A stator tooth is wound with 36 turns of 1.27 mm enamelled wire, and at each end this piece must guide the wire round the iron, insulate it and keep the outer layers from sliding off. The tooth's end is 13 mm wide from 43.5 to 57 mm from the motor's axis, with two 2 mm holes at 58 mm, 4 mm to either side of its middle; the heads rise up to 18.7 mm, the wire's start crosses toward the outside 9.3 mm up, and a connection ring rests 20.7 mm above the iron. A retaining ring occupies everything beyond 60.1 mm, the rotor's bore ends at 42 mm, soldering nearby reaches 250 °C for 2 s, and 240,000 are needed a year.

Brief solder heat and thin walls point to PPS-GF40, injection moulded, with the parting on the face that lies on the tooth.

The saddle is as wide as the tooth and 8.8 mm high, with edges of R6.4, so the wire runs round in a near half circle instead of over a corner. It is hollow from below, which avoids a thick lump that would sink.

The inner flange is 17.4 mm high and stays 0.2 mm outside the rotor's bore. The outer one has two prongs 20.7 mm high, which hold the tallest head and carry the connection ring. The 15.6 mm gap between them lets the wire's start through.

Two pegs of 2.06 mm press into the 2 mm holes and hold the cap during winding. Their foot ends short of the retaining ring.

The part in CadQuery (millimetres):

```python
"""End cap. z = 0 lies on the end of the tooth."""

import cadquery as cq

TOOTH_W = 13
SHOE_Y = 43.5
YOKE_Y = 57
CAP_PEG_AT, CAP_PEG_HOLE, CAP_PEG_GRIP, CAP_PEG_L, CAP_FOOT = (4, 58), 2, 0.06, 4, 2.4  # two pegs hold each cap on its tooth for winding
SADDLE_H, SADDLE_R, CAP_WALL, CAP_SILL, CAP_TAPER = 8.8, 6.4, 1.3, 3.75, 16
CAP_INNER, CAP_OUTER, CAP_GAP = (19, 17.4), (25, 20.7), 15.6  # flanges (wide, high) and the gap for the lead

CAP_PEGS = [(side * CAP_PEG_AT[0], CAP_PEG_AT[1]) for side in (1, -1)]

prong = (CAP_OUTER[0] - CAP_GAP) / 2
saddle = (
    cq.Workplane("XY", origin=(0, SHOE_Y - 0.5, 0))
    .box(TOOTH_W, YOKE_Y - SHOE_Y + 1, SADDLE_H, centered=(True, False, False))
    .edges("|Y and >Z")
    .fillet(SADDLE_R)
)
inner = (
    cq.Workplane("XY", origin=(0, SHOE_Y - CAP_WALL / 2, 0))
    .rect(CAP_INNER[0], CAP_WALL)
    .extrude(CAP_INNER[1], taper=0.6)
)
sill = (
    cq.Workplane("XY", origin=(0, YOKE_Y + CAP_WALL / 2, 0))
    .rect(CAP_GAP + 1, CAP_WALL)
    .extrude(CAP_SILL, taper=0.6)
)
prongs = (
    cq.Workplane("XY")
    .pushPoints([(side * (CAP_GAP + prong) / 2, YOKE_Y + CAP_WALL / 2) for side in (1, -1)])
    .rect(prong, CAP_WALL)
    .extrude(CAP_OUTER[1], taper=0.6)
)
hollow = (
    cq.Workplane("XY", origin=(0, (SHOE_Y + YOKE_Y) / 2, 0))
    .rect(TOOTH_W - 2 * CAP_WALL - 1, YOKE_Y - SHOE_Y - 1)
    .extrude(SADDLE_H - CAP_WALL - 0.5, taper=CAP_TAPER)
)
# foot with the two pegs
foot = (
    cq.Workplane("XY", origin=(0, YOKE_Y + (CAP_FOOT + 0.5) / 2, 0))
    .rect(TOOTH_W - 1, CAP_FOOT - 0.5)
    .extrude(CAP_WALL, taper=0.6)
)
pegs = (
    cq.Workplane("XY")
    .pushPoints(CAP_PEGS)
    .circle((CAP_PEG_HOLE + CAP_PEG_GRIP) / 2)
    .extrude(-CAP_PEG_L)
)

result = (
    saddle.union(inner)
    .union(sill)
    .union(prongs)
    .cut(hollow)
    .union(foot)
    .union(pegs)
    .faces("<Z")
    .edges()
    .chamfer(0.4)
)
```
